We need 300,000 a year of the gold underside of a compact's lid, which frames the mirror and carries hinge and latch. Count z up from its underside, with the hinge at +x and the base's deck at z -0.3. A dome of 77 mm outside and 74 mm inside diameter sits on it from z 1.3; the 58 mm mirror's face is at z 8.5; refill lugs at +y reach radius 33.5 at z 0.8 and top out at z 2.6, and the refill's lid, up to z 7 at radius 27.5 to 30, must be kept from rising.

It turns on two 1.2 mm pins at x 35.5, z -5.5, in a 17 mm notch, with friction above the lid's 10 N mm; at 105 degrees it must stop against window tops 1.3 mm above the pins, at y ±5.45, under 170 N. A sprung catch, 4.2 wide with its underside at z -2.1 and nose at x -34.75, holds it shut through a deck pocket 8.6 wide from x -36 to -30.3. The catch sits on a button with a stroke of 1.5 mm, which frees the hook after 0.85 mm and must then lift it with two ramps. These are 2.1 wide at y ±3.15 and, at rest, rise outward at 55 degrees from x -35.5, z -5.2.

Hinge, stop, hook and mirror surround have to stay in line, so they are one ABS moulding, metallised where it shows. A spigot centres the dome for welding. The rim is 79.4 mm across, with 260 small beads that hide the joint.

A cone rises clear of the refill's lugs to a surround at z 7.2. This covers the mirror's edge, leaves 54.6 mm in view and stands 0.2 mm over the refill's lid.

The knuckle is 16.7 mm wide and cored from above against sink marks. In each blind bore three flats stand 0.55 mm from the axis, so the 1.2 mm pin crushes them by 0.05 mm and rubs. Two heels, each 5.3 mm wide, swing into the windows and lie level at 105 degrees; gussets back up the knuckle.

The hook is rigid, with a 1.5 mm high bar under its eye. The bar's lower edge slopes at 60 degrees to push the catch aside. Two feet land on the deck and leave the bar 0.35 mm under the catch, so it can snap over.

The part in CadQuery (millimetres):

```python
"""Lid frame, with z up from its underside; BASE_H, LID_Z, HINGE_Z, HOOK_Z and BAR_Z count from the base's underside."""

from math import cos, radians, sin, tan
import cadquery as cq

DRAFT = 1
SLOPE = tan(radians(DRAFT))
SEAM_DOWN = 90  # how the small beads lie
BASE_H = 18.5
HINGE_X, HINGE_Z = 35.5, 13.3
PIN_L = 12
PIN_END = 13
BORE_D = 1.22
KNUCKLE_HOLE_D, GRIP_R, GRIP_Y = 1.25, 0.55, 4.5  # the pin's shank turns in the knuckle, between three flats that it crushes to its size
KNUCKLE_DROP, KNUCKLE_W, KNUCKLE_T, KNUCKLE_X = 2.2, 16.7, 5.3, 35.6
KNUCKLE_RISE = 2.4  # its front runs up into the frame's cone, so that it draws from the mould
KNUCKLE_POCKET, KNUCKLE_POCKETS, KNUCKLE_POCKET_Z = 1.9, ((-5.6, 2.4), (0, 5.4), (5.6, 2.4)), -3.4  # middle and length of each
HEEL_Y, HEEL_W, HEEL_L, HEEL_RISE, HEEL_TIP = 5.45, 5.3, 4.8, 1.3, 1.3  # two heels swing into windows in the back of the notch, whose tops stop the lid
GUSSET_ANGLES, GUSSET_T = (-12.5, -6, 6, 12.5), 1.1
LID_STOP = 105
HOOK_X, HOOK_T, HOOK_W, HOOK_Z = -35.6, 1.7, 7.9, 13.8
BAR_Z, BAR_H, HOOK_EYE_W, HOOK_EYE_H = 14.85, 1.5, 5, 2.2  # the bar under its eye, which is well past the catch when the lid's feet land
CATCH_SLOPE, RAMP_SLOPE = 60, 55
LID_GAP = 0.3
FOOT_R, FOOT_ANGLE, FOOT_D = 36, 15, 1.6
LID_Z = BASE_H + LID_GAP
RIM_R, RIM_T, RIM_BEAD_R, RIM_BEAD_D, RIM_BEADS = 39.7, 1.3, 39.1, 1.1, 260
FRAME_R, FRAME_WALL, REGISTER_H = 34.4, 1.2, 0.7  # the frame's cone stands clear of the refill's hinge lugs
SURROUND_R, SURROUND_OUT_R, SURROUND_Z, SURROUND_T = 27.3, 31.3, 7.2, 1
DOME_R = 38.5
DOME_WALL = 1.5


def heel_face(z):  # from the pin; it lies level when the lid is wide open
    return (z * cos(radians(LID_STOP)) - HEEL_RISE) / sin(radians(LID_STOP)), z


register_r, top = DOME_R - DOME_WALL - 0.1, SURROUND_Z + SURROUND_T
hinge_z, bar_z, tip_z = HINGE_Z - LID_Z, BAR_Z - LID_Z, HOOK_Z - LID_Z
back = KNUCKLE_X + KNUCKLE_T / 2 - HINGE_X + (hinge_z - KNUCKLE_DROP - RIM_T) * SLOPE

section = cq.Sketch().polygon([
    (FRAME_R, 0), (RIM_R, 0), (RIM_R, RIM_T), (register_r, RIM_T), (register_r - 0.1, RIM_T + REGISTER_H),
    (FRAME_R + FRAME_WALL - 0.7, RIM_T + REGISTER_H), (SURROUND_OUT_R + 0.8, top), (SURROUND_R, top),
    (SURROUND_R, SURROUND_Z), (SURROUND_OUT_R, SURROUND_Z), (FRAME_R, 0),
])
for x, z in ((FRAME_R, 0), (RIM_R, 0), (FRAME_R + 0.5, RIM_T + REGISTER_H), (SURROUND_OUT_R, SURROUND_Z)):
    section = section.reset().vertices(cq.selectors.NearestToPointSelector((x, z, 0))).fillet(0.5)
section = section.reset()
frame = cq.Workplane("XZ").placeSketch(section).revolve(360, (0, 0, 0), (0, 1, 0))

bead = cq.Workplane("XY").sphere(RIM_BEAD_D / 2).rotate((0, 0, 0), (0, 1, 0), SEAM_DOWN).val()
beads = (
    cq.Workplane("XY", origin=(0, 0, RIM_T - 0.15))
    .polarArray(RIM_BEAD_R, 0, 360, RIM_BEADS)
    .eachpoint(lambda loc: bead.moved(loc), True)
)
frame = frame.union(beads)

knuckle = (
    cq.Workplane("XY", origin=(KNUCKLE_X, 0, RIM_T))
    .rect(KNUCKLE_T, KNUCKLE_W)
    .extrude(hinge_z - KNUCKLE_DROP - RIM_T, taper=DRAFT)
    .faces("<Z").edges("<X").fillet(KNUCKLE_DROP - 0.3)
)
root = (  # its root in the cone
    cq.Workplane("XZ", origin=(KNUCKLE_X - KNUCKLE_T / 2, 0, RIM_T))
    .polyline([(0, 0), (1, 0), (-KNUCKLE_RISE * SLOPE, KNUCKLE_RISE)]).close()
    .extrude(KNUCKLE_W / 2, both=True)
)
knuckle = knuckle.union(root)
for y in (-HEEL_Y, HEEL_Y):  # heels, blended into the knuckle
    heel = (
        cq.Workplane("XZ", origin=(HINGE_X, y, hinge_z))
        .polyline([(-KNUCKLE_DROP, 0), heel_face(-KNUCKLE_DROP - 0.5), heel_face(-HEEL_L),
                   (HEEL_TIP, 0.2 - HEEL_L), (back, -KNUCKLE_DROP)]).close()
        .extrude(HEEL_W / 2, both=True)
    )
    knuckle = knuckle.union(heel)
for side in (1, -1):  # two blind bores: a lead-in, a plain bearing, then the flats
    bore = cq.Workplane(cq.Plane((HINGE_X, 0, hinge_z), (0, 0, 1), (0, side, 0)))
    grip_l = PIN_END - PIN_L - 0.1 - GRIP_Y
    flats = bore.workplane(offset=GRIP_Y).polygon(3, 2 * GRIP_R / cos(radians(60))).extrude(grip_l)
    grip = bore.workplane(offset=GRIP_Y).circle(BORE_D / 2).extrude(grip_l, combine=False).intersect(flats)
    knuckle = (
        knuckle.cut(grip)
        .copyWorkplane(bore.workplane(offset=KNUCKLE_W / 2))
        .cskHole(KNUCKLE_HOLE_D, KNUCKLE_HOLE_D + 0.5, 60, KNUCKLE_W / 2 - GRIP_Y)
    )
frame = frame.union(knuckle)

gusset = (  # gussets over the knuckle
    cq.Workplane("XZ")
    .polyline([(FRAME_R, RIM_T + 0.5), (register_r - 0.2, RIM_T + 0.5), (register_r - 0.5, 4),
               (SURROUND_OUT_R + 1, SURROUND_Z)]).close()
    .extrude(GUSSET_T / 2, both=True)
)
for angle in GUSSET_ANGLES:
    frame = frame.union(gusset.rotate((0, 0, 0), (0, 0, 1), angle))
for y, length in KNUCKLE_POCKETS:  # the knuckle is cored from above
    pocket = (
        cq.Workplane("XY", origin=(HINGE_X, y, RIM_T + KNUCKLE_RISE))
        .slot2D(length, KNUCKLE_POCKET, 90)
        .extrude(KNUCKLE_POCKET_Z - RIM_T - KNUCKLE_RISE, taper=DRAFT)
    )
    frame = frame.cut(pocket)

hook = (  # hook
    cq.Workplane("XY", origin=(HOOK_X + HOOK_T / 2, 0, RIM_T))
    .rect(HOOK_T, HOOK_W)
    .extrude(tip_z - RIM_T, taper=DRAFT)
)
eye = (  # its eye, and the bar's lead-in between the cheeks
    cq.Workplane("XZ", origin=(HOOK_X, 0, bar_z + BAR_H + HOOK_EYE_H / 2))
    .rect(3 * HOOK_T, HOOK_EYE_H)
    .extrude(HOOK_EYE_W / 2, both=True)
)
lead_in = (
    cq.Workplane("XZ", origin=(HOOK_X + HOOK_T / 2, 0, bar_z))
    .polyline([(0, 0), (-1, 0), (-1, -2), (2, -2), (2, 2 * tan(radians(CATCH_SLOPE)))]).close()
    .extrude(HOOK_EYE_W / 2, both=True)
)
slopes = (  # slopes that the button's ramps meet
    cq.Workplane("XZ", origin=(HOOK_X + 0.85, 0, tip_z))
    .polyline([(0, 0), (-1, tan(radians(RAMP_SLOPE))), (-1, 0)]).close()
    .extrude(HOOK_W, both=True)
)
frame = frame.union(hook.cut(eye).cut(lead_in).cut(slopes))

feet = (  # feet that land on the deck
    cq.Workplane("XY")
    .polarArray(FOOT_R, 180 - FOOT_ANGLE, 2 * FOOT_ANGLE, 2)
    .circle(FOOT_D / 2)
    .extrude(LID_GAP, both=True)
)
result = frame.union(feet)
```
